When a 140 kg truck battery is hoisted down into its box, something on each side must steer it past the linkage and then hold it sideways while the truck corners at up to 0.4 g. The tray is 550 mm wide and 550 mm high. From its centre line, link lugs on the box's front wall begin 284 mm out, and a pin's head, 127 mm behind that wall, stands 280 mm out. Floor and front wall are flat steel, and the wall rises 583 mm above the floor. The trucks need 400 a year.

Between the tray's side and the lugs there are 9 mm. A 6 mm strip with 2 mm of play to the battery uses 8 of them, so it is plain S235 sheet, laser-cut and bent once. The 1 mm left over has no room for the fillet weld at the lug's root, which runs from 317 to 401 mm above the floor, and a strip with straight edges would sit on that weld. A notch 8 mm deep, from 305 to 415 mm above the floor, clears it. Both long edges have one, so that one part still serves both sides.

It is 60 mm wide and welded to both wall and floor, which keeps it well in front of the pin. Cornering pushes with 140 × 9.81 × 0.4 = 550 N, and a strip welded to the wall all the way up, but for the 110 mm of the notch, hardly feels that.

The straight part is 540 mm high, nearly as high as the tray. Above it the last 46 mm lean out by 30° and open the mouth by 23 mm a side. A battery swinging on its hoist is caught there and led in, before it can land on a lug or a pin.

The part in CadQuery (millimetres):

```python
"""Battery guide. z = 0 is the top of the box's floor, y = 0 the face toward the battery, 277 from the tray's centre line,
and x = 0 the middle of the strip, 30 from the front wall. It flares toward +y; on the other side it stands turned by 180 degrees about z."""

import math
import cadquery as cq

FLOOR_T = 6
BATTERY = (166, 550, 550)
GUIDE_W = 60
GUIDE_FLARE = (46, 30)
WELD_NOTCH = (8, 305, 415)  # depth, lower and upper end; it clears the weld at the link lug's root

knee, (length, angle) = BATTERY[2] - 10, GUIDE_FLARE
lean = math.radians(angle)
flare = (length * math.sin(lean), knee + length * math.cos(lean))
inner_knee = (FLOOR_T, knee - FLOOR_T * math.tan(lean / 2))
deep, low, high = WELD_NOTCH

guide = (
    cq.Workplane("YZ")
    .polyline([
        (0, 0),
        (0, knee),
        flare,
        (flare[0] + FLOOR_T * math.cos(lean), flare[1] - FLOOR_T * math.sin(lean)),
        inner_knee,
        (FLOOR_T, 0),
    ])
    .close()
    .extrude(GUIDE_W / 2, both=True)
)

# the bend, with inside radius FLOOR_T
guide = guide.edges("|X").edges(cq.NearestToPointSelector((0, 0, knee))).fillet(2 * FLOOR_T)
guide = guide.edges("|X").edges(cq.NearestToPointSelector((0, *inner_knee))).fillet(FLOOR_T)

# in both edges, as either can meet the wall
notches = (
    cq.Workplane("XY", origin=(0, 0, (low + high) / 2))
    .pushPoints([(s * GUIDE_W / 2, 0) for s in (-1, 1)])
    .box(2 * deep, 4 * FLOOR_T, high - low)
)

result = guide.cut(notches)
```
